300 a year are wanted of the upright pivot on which a boat camera's platform turns without end. Its cables run through the middle.

Heights from the lower bearing's underside:

- Two ball bearings of 10 mm bore fill 0 to 10 mm. Their inner rings are 12.9 mm across outside.
- The nylon platform above has a blind bore 12.8 mm across, from 11 to 14 mm.
- A slip ring's fixed body, 6.5 mm across, stands on the axis from -6 to 13.5 mm. It enters from below after the pivot is in, and must not be touched.
- Its mounting ears lie at -6 mm.
- The pivot drops in from above with the platform. It must be held against lifting, and be removable.
- It carries about 1 N of weight and up to 0.06 N m. Dry, inside the housing.

The slip ring sets the inside and the bearings the outside, so the pivot is a thin tube. A 7.5 mm bore leaves 0.5 mm round the fixed body. The outside is 9.98 mm, a sliding fit in both bearings, which makes the wall 1.24 mm.

It is turned, drilled and grooved in one chucking from aluminium 6061-T6, so bore and outside share one axis.

A collar 12.6 mm across and 4 mm high rests on the upper inner ring without reaching the outer one. Its top 3 mm are bonded into the platform. The 0.06 N m puts 9.5 N on about 119 mm² of adhesive, under 0.1 MPa.

A groove just below the lower bearing takes a standard 10 mm circlip and leaves 1.05 mm of wall. The tube ends at -2.5 mm, 3.5 mm clear of the slip ring's ears.

The part in CadQuery (millimetres):

```python
"""Pan spindle, upright. The lower bearing's underside lies at z = -1, so each z here is 1 mm less than the height in the brief."""

import cadquery as cq

PAN_BEARING, PAN_BEARING_Z = (10, 12.9, 19, 5), -1  # 6800, a pair
PAN_BEARING_TOP = PAN_BEARING_Z + 2 * PAN_BEARING[3]
SPINDLE_BORE, SPINDLE_COLLAR, SPINDLE_Z = 7.5, 12.6, (-3.5, 13)
SPINDLE_CLIP = (9.6, 1)  # DIN 471: groove, thickness

SPINDLE_R = PAN_BEARING[0] / 2 - 0.01  # slides in both bearings
SPINDLE_OUTSIDE = [(SPINDLE_Z[0], SPINDLE_R - 0.3), (SPINDLE_Z[0] + 0.3, SPINDLE_R), (PAN_BEARING_TOP, SPINDLE_R), (PAN_BEARING_TOP, SPINDLE_COLLAR / 2), (SPINDLE_Z[1], SPINDLE_COLLAR / 2)]
SPINDLE_GROOVE = (PAN_BEARING_Z - SPINDLE_CLIP[1] - 0.1, PAN_BEARING_Z)

groove = (
    cq.Workplane("XY", origin=(0, 0, SPINDLE_GROOVE[0]))
    .circle(SPINDLE_COLLAR / 2)
    .circle(SPINDLE_CLIP[0] / 2)
    .extrude(SPINDLE_GROOVE[1] - SPINDLE_GROOVE[0])
)

spindle = (
    cq.Workplane("XZ")
    .polyline([(0, SPINDLE_Z[0]), *[(r, z) for z, r in SPINDLE_OUTSIDE], (0, SPINDLE_Z[1])])
    .close()
    .revolve(360, (0, 0), (0, 1))
    .faces(">Z")
    .workplane()
    .hole(SPINDLE_BORE)
    .cut(groove)
)

result = spindle
```
